Sprung charger shoes slide lengthwise along a driverless vehicle's side and must meet four copper strips, 3 mm thick, that this part carries and insulates at 29 V and 16 A. From its centre on a flat 3 mm plastic wall, two power strips of 172 x 28 mm lie 34 mm above and below, and two pilot strips of 70 x 22 mm lie 51 mm to either side; behind them, 10 mm terminal sleeves stand at (15, 34), (-15, -34) and (±51, 0). The wall is free for 400 mm along and 110 mm up, the part may stand 20 mm proud, and 50 a year are needed for indoor use.

The shoes arrive lengthwise, so nothing may catch them. I make a plate 304 x 102 x 16 mm with a 40 mm ramp at each end that rises from 0.5 mm to full thickness. A ramp of 30 mm at much the same slope would begin with an upright face 4 mm high, and stop a shoe that slides on the wall itself. The wall has room for the longer ramp, and a toe thinner than 0.5 mm would soon chip. A square-ended shoe on the wall would still catch on that toe, so I ask the charger's designer to round the shoes' ends by at least 3 mm: such a round meets the toe's edge at a slope of 34 degrees, and climbs it. Before the plate is used, the charger's stops must also be set to hold the free shoes less than 16 mm off the wall when the vehicle passes at its farthest, or they miss the strips.

Each strip lies in a pocket 3 mm deep with 0.25 mm of play round it, so copper and plastic are flush. Acetal insulates, slides well under the shoes and mills cleanly from sheet.

The terminal sleeves pass through 10.5 mm holes, which keeps the cable joint metal on metal and the plastic out of the clamped stack. M3 screws hold the strips' ends.

Four M6 countersunk screws fix the plate at (±100, ±34). They lie in the shoes' path, so their heads are flush too, and 7 mm of plastic separates them from the power strips. Each ramp also has two shallow grooves, 1.5 mm wide and up to 1 mm deep, between the tracks. They run out 13 mm before the toe, which they would otherwise cut through.

The part in build123d (millimetres):

```python
"""Contact plate."""

from build123d import *

SIDES = (1, -1)
CLEAR = {3: 3.4, 4: 4.5, 5: 5.5, 6: 6.6, 8: 9, 10: 11}
SUNK_HEAD = {3: 6.72, 4: 8.96, 5: 11.2, 6: 13.44}  # ISO 10642


def grid(xs, ys):
    return [(x, y) for x in xs for y in ys]


def both(*values):
    return [side * value for side in SIDES for value in values]


CONTACT_L = 304
CONTACT_H = 102
CONTACT_T = 16
RAMP_L, RAMP_TOE = 40, 0.5  # a shoe with rounded ends climbs the toe even from the wall itself
RAMP_GROOVE, RAMP_GROOVES = (1.5, 1), both(17)  # between the tracks of the charger's shoes; they run out before the toe
STRIP_T, STRIP_R, STRIP_PLAY, STRIP_SCREW_IN = 3, 3.5, 0.25, 7  # the strips lie flush, so that the charger's shoes meet no edge
POWER_STRIP, POWER_STRIPS = (172, 28), grid([0], both(34))
PILOT_STRIP, PILOT_STRIPS = (70, 22), grid(both(51), [0])
CONTACT_SCREWS = grid(both(100), both(34))
POWER_STUD_X = 15
STUD_WAY = 10.5
STUDS = [(side * POWER_STUD_X, y) for side, (_, y) in zip(SIDES, POWER_STRIPS)] + PILOT_STRIPS
WAYS = {"+x": (1, 0, 0), "-x": (-1, 0, 0), "+y": (0, 1, 0), "-y": (0, -1, 0), "+z": (0, 0, 1), "-z": (0, 0, -1)}
HANGING = (Align.CENTER, Align.CENTER, Align.MAX)
CUT = Mode.SUBTRACT


def seats(way, level, points=((0, 0),)):
    """Places on a face that looks along way; the points give the two other coordinates."""
    k = "xyz".index(way[1])
    return [Plane((*p[:k], level, *p[k:]), x_dir=(0, 1, 0) if k == 0 else (1, 0, 0), z_dir=WAYS[way]).location for p in points]


def shifted(points, *centres):
    return [(x + a, y + b) for a, b in centres for x, y in points]


def drill(places, d, depth):
    with Locations(*places):
        Cylinder(d / 2, depth, align=HANGING, mode=CUT)


def countersink(places, size, depth, sunk=0):
    drill(places, CLEAR[size], depth)
    r = SUNK_HEAD[size] / 2 + sunk
    with Locations(*places):
        Cone(0, r, r, align=HANGING, mode=CUT)


def outline(points, r=0, plane=Plane.XY):
    """A closed outline; r rounds all corners, a third number rounds that one."""
    with BuildSketch(plane) as sketch:
        with BuildLine():
            Polyline(*[p[:2] for p in points], close=True)
        make_face()
        for x, y, size in [(*p, r)[:3] for p in points]:
            if size:
                fillet(sketch.vertices().sort_by_distance((x, y, 0))[0], size)
    return sketch.sketch


def prism(points, plane, length, r=0, mode=Mode.ADD):
    extrude(outline(points, r, plane), length, dir=plane.z_dir, mode=mode)


def window(places, size, r, depth):
    with BuildSketch(*[Plane(place) for place in places]) as sketch:
        SlotOverall(*size) if r == size[1] / 2 else RectangleRounded(*size, r)
    extrude(sketch.sketch, -depth, mode=CUT)


STRIP_SCREWS = {size: grid(both(size[0] / 2 - STRIP_SCREW_IN), [0]) for size in (POWER_STRIP, PILOT_STRIP)}
STRIP_SCREWS_AT = shifted(STRIP_SCREWS[POWER_STRIP], *POWER_STRIPS) + shifted(STRIP_SCREWS[PILOT_STRIP], *PILOT_STRIPS)

end, knee = CONTACT_L / 2, CONTACT_L / 2 - RAMP_L
with BuildPart() as plate:
    prism([(-end, 0), (end, 0), (end, RAMP_TOE), (knee, CONTACT_T), (-knee, CONTACT_T), (-end, RAMP_TOE)], Plane.XZ.offset(-CONTACT_H / 2), CONTACT_H)
    for size, points in ((POWER_STRIP, POWER_STRIPS), (PILOT_STRIP, PILOT_STRIPS)):
        window(seats("+z", CONTACT_T, points), [s + 2 * STRIP_PLAY for s in size], STRIP_R, STRIP_T)
    width, depth = RAMP_GROOVE
    for side, y in grid(SIDES, RAMP_GROOVES):
        prism([(side * knee, CONTACT_T), (side * knee, CONTACT_T - depth), (side * end, RAMP_TOE + depth / 2), (side * end, CONTACT_T)], Plane.XZ.offset(y - width / 2), width, mode=CUT)
    countersink(seats("+z", CONTACT_T, CONTACT_SCREWS), 6, CONTACT_T)
    drill(seats("+z", CONTACT_T, STRIP_SCREWS_AT), 3, CONTACT_T)
    drill(seats("+z", CONTACT_T, STUDS), STUD_WAY, CONTACT_T)

result = plate.part
```
